This is the rear cover of a social robot's torso, white and smooth, ten a year. It carries the emergency stop button. Heights are from the floor, x from the middle, y rearward.

- It sits between two flat ribs that lean out by 5 degrees: inner faces at x ±97 at 561 mm and ±144 at 1,098 mm.
- A deck lies below at 561 mm. A top cover at 1,098 mm ends at y 69.5.
- Four posts with M4 threads end at y 101, at x ±36 and heights of 600 and 905 mm.
- Stop button: 22 mm barrel, 30 mm collar, at x 0, 905 mm high. It must take 200 N from a palm.
- A 65 W computer with a fan sits behind it, from 644 to 756 mm, its back at y 77. It needs at least 10 cm2 of openings, low and high.
- The cover must come off rearward.

A shallow tray with rounded edges suits vacuum forming, and at ten a year only a simple tool is justified. The material is 3 mm ABS.

The back is flat at y 104, so its inside lies on the four posts. The sides follow the ribs and have 3 degrees of draft for the tool. That makes the rim the widest part, and it goes in between the ribs first: a 0.5 mm gap on either side lets it pass. Toward the back the gap grows to some 2 mm, so only the rim can rub. It runs forward to y 70, where the top cover begins.

The button's 22.5 mm hole lies on the line between the upper posts. Each post takes 100 N of a blow. From post to collar is 21 mm, so a strip some 70 mm wide sees about 20 MPa. ABS yields near 40, but that width is a guess and a blow is to be tested.

For air there are 28 holes of 8 mm, 14 cm2 in all: two rows at the computer's foot and two above it.

CAD program (build123d, mm):

```python
"""Back panel. ."""

import math
from build123d import *

Y = Vector(0, 1, 0)
BELOW = (Align.CENTER, Align.CENTER, Align.MAX)
BOTH = (1, -1)
CLEAR = {2: 2.4, 2.5: 2.9, 3: 3.4, 4: 4.5, 5: 5.5, 6: 6.6, 8: 9}  # clearance holes
SKIN = 3
DRAFT = 3
WAIST_Z = 561
TOP_Z, CHEST_Y, CREST_Z, CHEST_R, BACK_Y = 1098, -143, 900, 2700, 104
BROW_R, NAPE_R, PANEL_EDGE = 42, 30, 8
CHEST_RIM, BACK_RIM = -92, 70
SEAM_X, SEAM_LEAN, RIB_T = 100, 5, 6
STOP_Z = 905  # between the upper posts, which take the blow on the stop button
BACK_POSTS = [(x, z) for x in (-36, 36) for z in (600, STOP_Z)]
COMPUTER_Z = 700
BACK_VENTS, BACK_VENT_D = [(x, COMPUTER_Z + z) for x in range(-60, 61, 20) for z in (-50, -30, 70, 90)], 8
PANEL_HOLE = 22.5


def sin(degrees):
    return math.sin(math.radians(degrees))


def cos(degrees):
    return math.cos(math.radians(degrees))


def facing(point, way, x_dir=None):
    """A place whose z points that way."""
    return Plane(point, x_dir=x_dir, z_dir=way).location


def patch(x, y, radius=0, mode=Mode.ADD):
    """A rectangle between two x and two y."""
    with Locations((sum(x) / 2, sum(y) / 2)):
        size = abs(x[1] - x[0]), abs(y[1] - y[0])
        RectangleRounded(*size, radius, mode=mode) if radius else Rectangle(*size, mode=mode)


def drill(spots, d, depth):
    with Locations(*spots):
        Cylinder(d / 2, depth, align=BELOW, mode=Mode.SUBTRACT)


def seam(side):
    """The plane of a black seam: x runs rearward, y up along it, z toward the robot's left."""
    return Plane((side * SEAM_X, 0, WAIST_Z), x_dir=Y, z_dir=(cos(SEAM_LEAN), 0, -side * sin(SEAM_LEAN)))


def torso_outline(inset, bottom):
    """The chest, top and back as seen from the side."""
    with BuildSketch() as outline:
        with Locations((CHEST_Y + CHEST_R, CREST_Z)):
            Circle(CHEST_R - inset)
        patch((CHEST_Y - 10, BACK_Y - inset), (bottom, TOP_Z - inset), mode=Mode.INTERSECT)
        fillet(outline.vertices().group_by(Axis.Y)[-1].sort_by(Axis.X)[0], BROW_R - inset)
        fillet(outline.vertices().group_by(Axis.Y)[-1].sort_by(Axis.X)[-1], NAPE_R - inset)
    return outline.sketch


def panel_body(end, inset=0, past=0):
    """The chest (end -1) or back (1) between the ribs, with drafted sides that run past its rim."""
    rim, outline = (CHEST_RIM, BACK_RIM)[end > 0], torso_outline(inset, WAIST_Z - 25)
    with BuildPart() as body:
        extrude(Plane.YZ * outline, amount=200, both=True)
        split(bisect_by=Plane((0, rim - end * past, 0), z_dir=Y * end))
        for side in BOTH:
            outward = seam(side).z_dir * side
            split(bisect_by=Plane(seam(side).origin + Y * rim - outward * (RIB_T / 2 + 0.5), z_dir=outward * cos(DRAFT) + Y * end * sin(DRAFT)).offset(-inset), keep=Keep.BOTTOM)
        flanks = body.faces().filter_by(lambda face: abs(face.normal_at().X) > 0.9)
        fillet([edge for edge in flanks.edges() if edge.center().Z > WAIST_Z and abs(edge.center().Y - rim + end * past) > 0.01], PANEL_EDGE - inset)
    return body.part


def panel(end):
    with BuildPart() as shell:
        add(panel_body(end))
        add(panel_body(end, SKIN, 1), mode=Mode.SUBTRACT)
        split(bisect_by=Plane.XY.offset(WAIST_Z + 1))
    return shell.part


with BuildPart() as back:
    add(panel(1))
    drill([facing((x, BACK_Y, z), Y) for x, z in BACK_POSTS], CLEAR[4], SKIN)
    drill([facing((0, BACK_Y, STOP_Z), Y)], PANEL_HOLE, SKIN)
    drill([facing((x, BACK_Y, z), Y) for x, z in BACK_VENTS], BACK_VENT_D, SKIN)

result = back.part
```
